- Holds and screens a satellite's power board and computer board on an acrylic wall. Two a year.
- Datum: centre of its back on the wall, seen from the front, in mm.
- Wall screws, M4: (±107.5, 0), (±107.5, 112), (±89, −130). Their nuts must be reachable from the front with the housing closed.
- Power board 155 × 100 at (0, −55), M3 at (±72.5, −100) and (±72.5, −10). Computer board 160 × 90 at (0, 55), M3 at (±75, 15) and (±75, 95). Both need 7 below them.
- Round test socket through the left side, 41 below centre and 27 off the wall: shell 27 across, M2.5 screws on a 24 square, inside flange 30 square. It fits a wall 3 thick.
- A separate lid, 2 thick, carries sockets that reach 15 inward, with lead loops under them.
- Depth with lid: at most 80.
- Load: 130 N downwards.

Two a year pays for no casting pattern, and folded sheet would leave seams to screen and bosses to add. I mill the housing in one piece from 6061-T6 plate.

The box is 196 × 242 mm and 54 mm deep without its lid, which leaves height above the boards for the lid's sockets and their loops. Sides are 3 mm, as the test socket asks, and the back is 2.5 mm. Inside corners of 6.5 mm radius let a 12 mm cutter reach the bottom.

Eight bosses lift the boards 7 mm off the back. Their M3 threads are 6 mm deep, and the core holes stop 2.5 mm short of the wall face. Ten more bosses run up the sides to the rim for the lid's screws.

Six lugs, 6 mm thick, stand outside the box, so the wall nuts can be reached with the lid on. Each carries 130 / 6 = 22 N. The side has a 27.5 mm hole for the test socket, with four 2.9 mm holes round it.

The part in CadQuery (millimetres):

```python
"""Computer housing."""

import cadquery as cq

LUG_R, LUG_T, LUG_BLEND = 9, 6, 6.5
BOSS_D = 8
BOSS_H = 7
POWER_BOARD = (155, 100)
COMPUTER_BOARD = (160, 90)
BOARD_EDGE = 5
POWER_AT = (0, -55)
COMPUTER_AT = (0, 55)
BOX_H, BOX_DEEP = 242, 56
COMPUTER_W = 196
BOX_LUG_OUT, BOX_CORNER = 9.5, 2
BOX_WALL, BOX_FLOOR, BOX_INSIDE_R = 3, 2.5, 6.5
LID_T = 2
PORT_Z = 27  # the test socket's axis, above the face on the wall
TEST_Y = -41
TEST_HOLE = 27.5
TEST_PITCH = 24
PITCH = {2: 0.4, 2.5: 0.45, 3: 0.5, 4: 0.7, 5: 0.8, 6: 1}
CLEAR = {2.5: 2.9, 3: 3.4, 4: 4.5, 5: 5.5, 6: 6.6}
BOSS_TAP = 6
LID_TAP = 8


def corners(size, at=(0, 0), edge=0):
    return [(at[0] + i * (size[0] / 2 - edge), at[1] + j * (size[1] / 2 - edge)) for i in (-1, 1) for j in (-1, 1)]


def drill_depth(d, depth):
    """How deep the core hole of a blind thread goes."""
    return depth + 2 * PITCH[d]


def blind_thread(part, points, z, d, depth):
    return (
        part.copyWorkplane(cq.Workplane("XY", origin=(0, 0, z)))
        .pushPoints(points)
        .hole(d, depth)
        .pushPoints(points)
        .hole(d - PITCH[d], drill_depth(d, depth))
    )


def box_lugs(width):
    side = width / 2 + BOX_LUG_OUT
    return [(x, y) for x in (-side, side) for y in (0, BOX_H / 2 - LUG_R)], [(i * (width / 2 - LUG_R), -BOX_H / 2 - LUG_R) for i in (-1, 1)]


def lid_screws(width):
    x, y = (width - BOSS_D) / 2, (BOX_H - BOSS_D) / 2
    return [(x * i / 3, y * j) for i in (-3, -1, 1, 3) for j in (-1, 0, 1) if j or abs(i) == 3]


def box_room(width):
    """The inside of a unit's housing, which runs round the bosses of the lid's screws."""
    room = (
        cq.Workplane("XY", origin=(0, 0, BOX_FLOOR))
        .rect(width - 2 * BOX_WALL, BOX_H - 2 * BOX_WALL)
        .extrude(BOX_RIM)
    )
    for x, y in lid_screws(width):
        outward = cq.Plane(origin=(x, y, BOX_FLOOR), xDir=(x, y, 0), normal=(0, 0, 1))
        room = room.cut(cq.Workplane(outward).circle(BOSS_D / 2).extrude(BOX_RIM))
    return room.edges("|Z").fillet(BOX_INSIDE_R)


def box_plate(width):
    """A rectangle with round lugs that stand out across it (x) and along it (y)."""
    across, along = box_lugs(width)

    def concave(edge):
        x, y = abs(edge.Center().x), edge.Center().y
        on_side = abs(x - width / 2) < 1e-3 and abs(y) < BOX_H / 2 - 1
        on_end = abs(y + BOX_H / 2) < 1e-3 and x < width / 2 - 1
        return on_side or on_end

    side_slots = (
        cq.Workplane("XY")
        .pushPoints([(0, y) for x, y in across if x > 0])
        .slot2D(width + 2 * BOX_LUG_OUT + 2 * LUG_R, 2 * LUG_R)
        .extrude(LUG_T)
    )
    end_slots = (
        cq.Workplane("XY")
        .pushPoints([(x, 3 * y / 4) for x, y in along])
        .slot2D(abs(along[0][1]) / 2 + 2 * LUG_R, 2 * LUG_R, 90)
        .extrude(LUG_T)
    )
    return (
        cq.Workplane("XY")
        .rect(width, BOX_H)
        .extrude(LUG_T)
        .union(side_slots)
        .union(end_slots)
        .edges("|Z")
        .filter(concave)
        .fillet(LUG_BLEND)
    )


COMPUTER_BOSSES = corners(POWER_BOARD, POWER_AT, BOARD_EDGE) + corners(COMPUTER_BOARD, COMPUTER_AT, BOARD_EDGE)
BOX_RIM, BOX_SEAT = BOX_DEEP - LID_T, BOX_FLOOR + BOSS_H
width = COMPUTER_W
bosses = COMPUTER_BOSSES
TEST_PORT = cq.Plane(origin=(-width / 2, TEST_Y, PORT_Z), xDir=(0, 0, 1), normal=(-1, 0, 0))

housing = (
    cq.Workplane("XY")
    .rect(width, BOX_H)
    .extrude(BOX_RIM)
    .edges("|Z")
    .fillet(BOX_CORNER)
    .union(box_plate(width))
    .cut(box_room(width))
    .union(cq.Workplane("XY").pushPoints(bosses).circle(BOSS_D / 2).extrude(BOX_SEAT))
)
housing = blind_thread(housing, bosses, BOX_SEAT, 3, BOSS_TAP)
housing = blind_thread(housing, lid_screws(width), BOX_RIM, 3, LID_TAP)
housing = (
    housing.copyWorkplane(cq.Workplane("XY", origin=(0, 0, LUG_T)))
    .pushPoints([p for row in box_lugs(width) for p in row])
    .hole(CLEAR[4])
)
housing = (
    housing.copyWorkplane(cq.Workplane(TEST_PORT))
    .pushPoints([(0, 0)])
    .hole(TEST_HOLE, 2 * BOX_WALL)
    .pushPoints(corners((TEST_PITCH, TEST_PITCH)))
    .hole(CLEAR[2.5], 2 * BOX_WALL)
)

result = housing
```
